Each of the three hypoid pinions in the arm runs in two angular-contact ball bearings, 10 x 26 x 8 mm, mounted back to back in a common housing. The shoulders for their outer rings are 36 mm apart.

We need the part that keeps the inner rings apart and so sets the preload. It slides over the pinion's 10 mm shaft and turns with it. The inner rings' faces reach from 10 to 15 mm across; anything larger would touch the cages. The housing's bore between the bearings is 23 mm.

A clamping force of 3 kN passes through the part from ring to ring. It runs in oil. Make 4,500 a year.

Its length does the work: 36 mm, to match the outer shoulders. Back to back, a shorter spacer gives more preload and a longer one less, so both ends must be square and the length held closely.

The outside is 13.5 mm, which stays on the inner rings and away from the cages. The bore is 10.2 mm, so it slides over the shaft and the bearings alone locate the pinion.

Under 3 kN the tube carries 3,000/61 = 49 MPa, and about 77 MPa at the ends, inside their 0.3 mm chamfers. Plain C45 bears that without hardening. It also shortens by 49/210,000 × 36 = 0.008 mm, which the length has to allow for.

A bar lathe drills and turns it, cuts it off 0.2 mm too long and chamfers it by 0.4 mm. That doesn't hold the length to the few thousandths of a millimetre that the preload needs. So 0.1 mm is then ground off each end, which leaves the 0.3 mm chamfers: the ends parallel within 0.003 mm, and the length to suit the housing and bearings as measured.

The part in CadQuery (millimetres):

```python
"""Pinion spacer."""

import cadquery as cq

PINION_BEARING = (10, 26, 8)
WHEEL_HUB = 13
CARTRIDGE_END = 65
BETWEEN_BEARINGS = (WHEEL_HUB + PINION_BEARING[2], CARTRIDGE_END - PINION_BEARING[2])

spacer = (
    cq.Workplane("XY", origin=(0, 0, BETWEEN_BEARINGS[0]))
    .circle(13.5 / 2)
    .circle(10.2 / 2)
    .extrude(BETWEEN_BEARINGS[1] - BETWEEN_BEARINGS[0])  # its length sets the bearings' preload
    .faces("|Z")
    .edges()
    .chamfer(0.3)
)

result = spacer
```
